Two parallel arms of a lifting scissor need tying into a stiff frame, and this is the tie. The arms are steel box tubes, 50 mm deep and 25 mm wide, 200 mm apart centre to centre. Two ties go in each frame, one near either end. Nothing may stand above or below the 50 mm depth of the arms, because other frames fold down over them. When the worker pulls sideways with 200 N, the frame tries to lean into a parallelogram: over the 770 mm arm that puts about 40 N m into each end of each tie. The frame is welded, then painted, and lives in damp air. Eight a year.

Leaning bends the tie at its welded ends, so it wants a closed section with welds all round. I use 40 × 25 × 2 mm box tube, cut square to 175 mm, the exact gap between the arms.

The 40 mm side stands in the depth of the arm. That leaves 5 mm above and below for a fillet weld: 2 mm of flat face, then the arm's 3 mm corner radius. A 3 mm fillet runs only 1 mm onto the rounding, and nothing stands out of the frame. About its weaker axis the tube has a modulus of about 1,900 mm³, so 40 N m gives some 20 MPa. Mild steel is ample, and the closed section also resists twist when one arm carries more than the other.

There are no holes and no shaped ends, only two saw cuts.

CAD program (CadQuery, mm):

```python
"""Inner cross tube, along x about its middle; y is the depth of the arms, and z runs along them."""

import cadquery as cq

WALL, TUBE_R = 2, 3  # wall and corner of the steel tubes
RAIL_H, RAIL_W = 40, 25
ARM_W = 25
INNER_X = 100


def box_tube(w, h, start, end, wall=WALL):
    """Along x, w wide in y and h high in z."""
    plane = cq.Workplane("YZ", origin=(start, 0, 0))
    bore = plane.rect(w - 2 * wall, h - 2 * wall).extrude(end - start).edges("|X").fillet(TUBE_R - wall)
    return plane.rect(w, h).extrude(end - start).edges("|X").fillet(TUBE_R).cut(bore)


result = box_tube(RAIL_H, RAIL_W, ARM_W / 2 - INNER_X, INNER_X - ARM_W / 2)
```
